- The soft skin of a powered prosthetic index finger: it grips objects, hides the mechanism and keeps dust off it.
- Datum: the knuckle axis; first number toward the back of the finger, second along it.
- It holds on a metal housing 13 mm wide, from 5.5 to 20.6 deep, with corners of 1.5 mm on the palm side and 5 mm on the back, at full width from 14 along the finger on the palm side and from 7 on the back, and straight up to 34.
- The middle joint lies at (11.3, 46) and bends from 11° to 109°. On a 70 mm ball, the grip used most, it stands at about 15°. The housing ends there in a fork with round ends of 7.1 mm radius about (12.7, 46), 14 mm wide over its pins.
- Past the joint the sleeve fits a nylon bone that turns with it. From 9 to about 38 mm past the joint the bone follows the finger's outline, 1.2 mm inside it.
- A spring opens the joint with only 28 Nmm; the cover must leave a good part of that.
- The next finger is 19 mm away, centre to centre.
- 10 N on the fingertip. It must come off for service without glue.
- 300 a year.

The spring is weak, so the skin over the joint decides this part. I use soft silicone of 20 Shore A, with 1.2 mm of wall in general but 0.8 mm and a loose fit round the middle joint. It is moulded at the 15° of the ball grip, so it is relaxed where it is used most. I expect it to resist opening with 16 Nmm at most; a sample must show that.

It is one sleeve, pressed over a mandrel and stretched off it. The mouth is straight and 0.2 mm tight on each side of the housing, so it holds without glue and peels off for service. Inside, the room is squarer round the fork, whose corners stand out further than a finger's. At the palm-side corners the skin thins to about 0.6 mm at the joint and 0.9 mm along the housing.

At its widest, over the joint, the sleeve is about 17.5 mm, which leaves a gap to the next finger. The fingertip has a flat pad, about 7 mm across, for small objects. Fine seams run along both flanks and across the palm side.

CAD program (FreeCAD, mm):

```python
"""Index cover."""

import math
import FreeCAD as App
import Part
from FreeCAD import Vector

OPEN = 25
COUPLING, REST = 1.09, 11  # middle joint per knuckle degree, and its angle in the open finger
FLEX, LENGTH = 28.5, 46
BARREL_W, BARREL_PALM, BARREL_BACK, BARREL_BACK_R, BARREL_PALM_R = 13, 5.5, 20.6, 5, 1.5
MID_Y = 11.3
FORK_DEPTH = 8
FORK_SLOPE = 4
COVER_WALL, COVER_FULLER = 1.2, (2.2, 0.3)  # fuller: round the fork the room is squarer than the skin
FLEX_WALL, FLEX_FULLER, FLEX_RIBS = 0.8, (0.6, 0), range(3, 7)  # over the middle joint the skin is thin and loose
SEAM_W, SEAM_H, CROSS_SEAM = 0.5, 0.15, 11  # along both flanks of a finger, and round its palm side, so far before the middle joint
PAD_AT, PAD_TILT, PAD_ROWS = (-12.85, 34.8), 9, [(0, 3.7, 3.6), (0.3, 4.2, 4.1), (2, 4.9, 4.7)]  # the flat oval of a fingertip; rows: depth, half width, half length
SLEEVE_ROWS = [(7.7, 4.1, 14, 21.8, 11.5, 4.8, 3), (7.6, 4.3, 20, 21.7, 19, 4.8, 3)]  # from the knuckle axis; rows: half width; y, z on the palm side; y, z on the back; fullness of the palm and the back half
BULGE_ROWS = [(7.7, -7, -13, 10.4, -10, 4.8, 3), (8.4, -8.1, -9, 10.5, -7, 4, 3)]  # from the middle joint
KNUCKLE_HALF, KNUCKLE_R, CREASE = 8.6, 10.6, 8.5
TIP_ROWS = [(8.3, -7.5, 7.5, 9.4, 7, 3.2, 2.7), (7.3, -6.9, 14, 6.3, 15, 2.8, 2.5), (6.8, -7.2, 18.3, 4.6, 19.8, 2.6, 2.4),
            (7.2, -8.4, 22.5, 4.8, 24.3, 2.6, 2.3), (6.9, -10.1, 26, 2.9, 28.8, 2.6, 2.2), (6.5, -12.1, 29, -1.1, 32.5, 2.8, 2.4),
            (6.2, -13, 32.5, -3.5, 35.5, 3, 2.6), (5.4, -12.5, 36, -5.7, 39, 2.8, 2.5), (4.1, -11.7, 38.7, -7.5, 40.4, 2.4, 2.3),
            (0.4, -10, 40.7, -9.6, 40.9, 2, 2)]  # from the middle joint, and turned with it
WRINKLE_ROWS = [(7.1, -7.5, 19.6, 5.2, 21.2, 2.6, 2.4), (7, -7.8, 20.8, 4.7, 22.4, 2.6, 2.4)]  # a ridge before the end joint, outside only
RUBBER_GRIP = 0.2

BEND = REST + COUPLING * (FLEX - OPEN)
X_AXIS = Vector(1, 0, 0)

# A rib is a tuple: x0, x1, y0, z0, y1, z1, n0, n1


def turned(y, z, angle):
    """A point of the YZ plane, turned about X."""
    a = math.radians(angle)
    return y * math.cos(a) - z * math.sin(a), y * math.sin(a) + z * math.cos(a)


def running(steps):
    """The running total of steps, from 0."""
    run = [0.0]
    for step in steps:
        run.append(run[-1] + step)
    return run


def step_at(run, s):
    """The index of the step that holds s."""
    return min(max(i for i, mark in enumerate(run) if mark <= s), len(run) - 2)


def rib_span(r):
    """The vector from the palm point of a rib to its back point."""
    return Vector(0, r[4] - r[2], r[5] - r[3])


def rib_point(r, t):
    """The point at angle t on a rib: a full ellipse from the palm point (y0, z0) to the back point (y1, z1)."""
    x0, x1, y0, z0, y1, z1, n0, n1 = r
    n = n1 if math.sin(t) > 0 else n0
    u, v = (math.copysign(abs(round(w, 12)) ** (2 / n), w) for w in (math.cos(t), math.sin(t)))
    return Vector(x0 + (x1 - x0) * (1 + u) / 2, y0 + (y1 - y0) * (1 + v) / 2, z0 + (z1 - z0) * (1 + v) / 2)


def even_spline(points, start, end):
    """A cubic spline through points at parameters 0, 1, 2..., with the full tangent vectors at its ends."""
    n = len(points) - 1
    first, last = points[0] + start * (1 / 3), points[-1] - end * (1 / 3)
    weights = [(1 / 4, 7 / 12, 1 / 6)] + [(1 / 6, 2 / 3, 1 / 6)] * (n - 3) + [(1 / 6, 7 / 12, 1 / 4)]
    rows, q, g = [], first, 0.0
    for (a, b, c), point in zip(weights, points[1:-1]):
        pivot = b - a * g
        q, g = (point - q * a) * (1 / pivot), c / pivot
        rows.append((q, g))
    poles = [points[-1], last]  # from the end back to the start
    for q, g in reversed(rows):
        poles.append(q - poles[-1] * g)
    poles += [first, points[0]]
    curve = Part.BSplineCurve()
    curve.buildFromPolesMultsKnots(poles[::-1], [4] + [1] * (n - 1) + [4], [float(k) for k in range(n + 1)], False, 3)
    return curve.toShape()


def rib_wire(r, seam=False, steps=10):
    """A rib as two splines, back and palm, through evenly spaced points; with a seam, a small ridge joins them on each flank."""
    edges, span = [], rib_span(r)
    size = min(1, span.Length / 4) if seam else 0
    span.normalize()
    for half, way in ((0, 1), (1, -1)):
        fine = [rib_point(r, math.pi * (half + k / 120)) for k in range(121)]
        run = running([(b - a).Length for a, b in zip(fine, fine[1:])])
        aside = span * (way * size * SEAM_W / 2)
        points = [fine[0] + aside]
        for k in range(1, steps):
            s = run[-1] * k / steps
            i = step_at(run, s)
            points.append(fine[i] + (fine[i + 1] - fine[i]) * ((s - run[i]) / (run[i + 1] - run[i])))
        points.append(fine[-1] + aside)
        tangent = span * (way * run[-1] / steps)
        edges.append(even_spline(points, tangent, tangent * -1.0))
        if seam:
            ridge = Part.BSplineCurve()
            ridge.interpolate([points[-1], fine[-1] - Vector(way * size * SEAM_H, 0, 0), fine[-1] - aside])
            edges.append(ridge.toShape())
    return Part.Wire(edges)


def eased(ribs, count):
    """Ribs at even steps, on curves that pass through the given ones without overshoot."""
    steps = [math.hypot(max(abs(b[i] - a[i]) for i in (3, 5)), max(abs(b[i] - a[i]) for i in (0, 1, 2, 4))) for a, b in zip(ribs, ribs[1:])]
    rates = [[(v - u) / h for u, v in zip(a, b)] for a, b, h in zip(ribs, ribs[1:], steps)]
    slopes = [rates[0], *([2 * p * q / (p + q) if p * q > 0 else 0 for p, q in zip(a, b)] for a, b in zip(rates, rates[1:])), rates[-1]]
    run, out = running(steps), []
    for i in range(count):
        s = run[-1] * i / (count - 1)
        k = step_at(run, s)
        t, h = (s - run[k]) / steps[k], steps[k]
        out.append(tuple((1 + 2 * t) * (1 - t) ** 2 * a + t * (1 - t) ** 2 * h * p + t * t * (3 - 2 * t) * b + t * t * (t - 1) * h * q
                         for a, b, p, q in zip(ribs[k], ribs[k + 1], slopes[k], slopes[k + 1])))
    return out


def hull(ribs, count=16, seam=False):
    """A smooth solid through ribs."""
    return Part.makeLoft([rib_wire(r, seam) for r in eased(ribs, count)], True, False, False, 8)


def inset(ribs, wall):
    """The ribs of the room inside a wall; they draw in further where the outline slopes."""
    out = []
    for k, r in enumerate(ribs):
        a, b = ribs[max(k - 1, 0)], ribs[min(k + 1, len(ribs) - 1)]
        span = rib_span(r)
        span.normalize()
        palm, back = Vector(0, b[2] - a[2], b[3] - a[3]), Vector(0, b[4] - a[4], b[5] - a[5])
        run = (palm + back).Length / 2
        left, right = (wall * min(math.hypot(1, (b[i] - a[i]) / run), 1.6) for i in (0, 1))
        p, q = (span * (wall / max(w.cross(span).Length / w.Length, 0.6)) for w in (palm, back))
        x0, x1, y0, z0, y1, z1, n0, n1 = r
        out.append((x0 + left, x1 - right, y0 + p.y, z0 + p.z, y1 - q.y, z1 - q.z, n0, n1))
    return out


def digit_ribs(rows, angle=0, y=0, z=0):
    ribs = []
    for w, y0, z0, y1, z1, n0, n1 in rows:
        y0, z0 = turned(y0, z0, angle)
        y1, z1 = turned(y1, z1, angle)
        ribs.append((-w, w, y + y0, z + z0, y + y1, z + z1, n0, n1))
    return ribs


def cover_ribs(wrinkle=()):
    joint = (MID_Y, LENGTH)
    crown = [(KNUCKLE_HALF, -CREASE / math.cos(math.radians(BEND / 2)), 0, KNUCKLE_R, 0, 3.4, 2.9)]
    rows = sorted([*TIP_ROWS, *wrinkle], key=lambda row: row[2])
    return digit_ribs(SLEEVE_ROWS) + digit_ribs(BULGE_ROWS, 0, *joint) + digit_ribs(crown, BEND / 2, *joint) + digit_ribs(rows, BEND, *joint)


def cross_seam(r):
    """A fine ridge round the palm half of a rib."""
    x0, x1, y0, z0, y1, z1, n0, n1 = r
    proud = (x0 - SEAM_H, x1 + SEAM_H, y0 - 2 * SEAM_H, z0, y1, z1, n0, n1)
    ridge = Part.Face(rib_wire(proud)).extrude(Vector(0, 0, -SEAM_W))
    low = (y0 + y1) / 2 - 2 * SEAM_W
    return ridge.cut(Part.makeBox(40, 2 * y1 - low, 2 * z1, Vector(-20, low, 0)))


def finger_pad():
    ovals = [Part.Wire([Part.Ellipse(Vector(0, 0, depth), half_w, half_l).toShape()]) for depth, half_w, half_l in PAD_ROWS]
    return Part.makeLoft(ovals, True, True)


def cover_skin():
    ribs = cover_ribs(WRINKLE_ROWS)
    skin = hull(ribs, 64, seam=True)
    skin = skin.fuse(cross_seam(min(eased(ribs, 64), key=lambda r: abs(r[3] - LENGTH + CROSS_SEAM))))
    pad = finger_pad()
    joint = App.Placement(Vector(0, MID_Y, LENGTH), App.Rotation(X_AXIS, BEND))
    pad.Placement = joint * App.Placement(Vector(0, *PAD_AT), App.Rotation(X_AXIS, -90 - PAD_TILT))
    return skin.fuse(pad)


def barrel(less, height):
    """The barrel, smaller all round by less."""
    width, low, high = BARREL_W - 2 * less, BARREL_PALM + less, BARREL_BACK - less
    solid = Part.makeBox(width, high - low, height, Vector(-width / 2, low, 0))
    for y, radius in ((low, BARREL_PALM_R - less), (high, BARREL_BACK_R - less)):
        corners = [e for e in solid.Edges if abs(e.CenterOfMass.y - y) < 1e-4 and abs(e.CenterOfMass.z - height / 2) < 1e-4]
        solid = solid.makeFillet(radius, corners)
    return solid


def cover_room():
    """A straight mouth that grips the barrel, and beyond it the room for the fork and the bone."""
    grip_to, ribs = LENGTH - FORK_DEPTH - FORK_SLOPE, []
    for k, pair in enumerate(zip(inset(cover_ribs(), COVER_WALL)[:-2], inset(cover_ribs(), FLEX_WALL))):
        r, fuller = (pair[1], FLEX_FULLER) if k in FLEX_RIBS else (pair[0], COVER_FULLER)
        if r[5] > grip_to:
            ribs.append((*r[:6], r[6] + fuller[0], r[7] + fuller[1]) if r[3] < LENGTH else r)
    x0, x1, y0, z0, y1, z1, n0, n1 = inset(digit_ribs(SLEEVE_ROWS), COVER_WALL + 0.6)[-1]
    start = (x0, x1, y0, grip_to - 8, y1, grip_to - 6, n0, n1)
    return hull([start, *ribs], 32).fuse(barrel(RUBBER_GRIP, grip_to))


result = cover_skin().cut(cover_room()).removeSplitter()
Part.show(result)
```
